This part carries a rover's camera mast on the frame. The mast must lift off for transport after one bolt is drawn. Heights are from the top face of the frame rail.

- The rail has a vertical 15.5 mm hole through both walls, 20 mm deep in all. Below it is an upright post with a 16 mm square bore.
- The post's rear wall has a 5.5 mm screw hole at −60 mm.
- The mast is a tube, 20 mm outside and 16 mm inside. Its lower end stands at +58 mm.
- A 4.5 mm cross hole runs fore and aft through the mast, 20 mm above that end.
- Someone may pull sideways with 20 N at the mast's top, at +795 mm.
- Two a year, outdoors.

Everything here is round and on one axis, so the part is turned from bar, with a spigot at each end.

The lower spigot is 15.4 mm in diameter and 70 mm long. It passes both rail walls and goes 50 mm down into the post, so the side load is taken over a long grip. An M5 thread across it, 10 mm from its end, meets the post's screw hole and keeps the foot in.

The pull gives 20 N × 0.795 m = 15.9 N m at the rail. A 15.4 mm bar has a section modulus of 359 mm³, so it sees 44 MPa. 7075-T6 carries that many times over.

Above the rail a 17 mm neck rises to a 20 mm collar, on which the mast's end rests. The upper spigot is 15.8 mm, a sliding fit in the tube, and 40 mm long. Its 4.5 mm cross hole takes the one bolt that holds the mast.

The model, in CadQuery:

```python
"""Mast foot. z = 0 is its lower end, so the rail's top face lies at z = 70; +x points to the rear."""

import cadquery as cq

CLEAR = {2: 2.4, 3: 3.4, 4: 4.5, 5: 5.5, 6: 6.6, 8: 8.4}
LEAD_IN = 0.5  # chamfer on shaft ends and bores
TUBE = 20
MAST_FOOT = [(15.4, 70), (17, 122), (20, 128), (15.8, 168)]
POST_HOLE_DOWN = 40
MAST_D = 20
MAST_BOLT = 20


def stepped(steps):
    """Corners (radius, z) of a stepped shaft, with its edges chamfered."""
    points, start = [], 0
    for k, (d, end) in enumerate(steps):
        low, high = (min(LEAD_IN, (d - steps[n][0]) / 4) if 0 <= n < len(steps) else LEAD_IN for n in (k - 1, k + 1))
        points += [(d / 2 - low, start), (d / 2, start + low)] if low > 0 else [(d / 2, start)]
        points += [(d / 2, end - high), (d / 2 - high, end)] if high > 0 else [(d / 2, end)]
        start = end
    return points


def turned(steps):
    """Revolves a stepped outside."""
    length = steps[-1][1]
    return (
        cq.Workplane("XZ")
        .polyline([(0, 0)] + stepped(steps) + [(0, length)])
        .close()
        .revolve(360, (0, 0, 0), (0, 1, 0))
    )


def cross_hole(z, d):
    """A cutter for a hole along x, right through the mast foot."""
    return cq.Workplane("YZ", origin=(0, 0, z)).circle(d / 2).extrude(MAST_D / 2, both=True)


foot = (
    turned(MAST_FOOT)
    .cut(cross_hole(MAST_FOOT[2][1] + MAST_BOLT, CLEAR[4]))
    .cut(cross_hole(MAST_FOOT[0][1] - TUBE - POST_HOLE_DOWN, 5))
)

result = foot
```
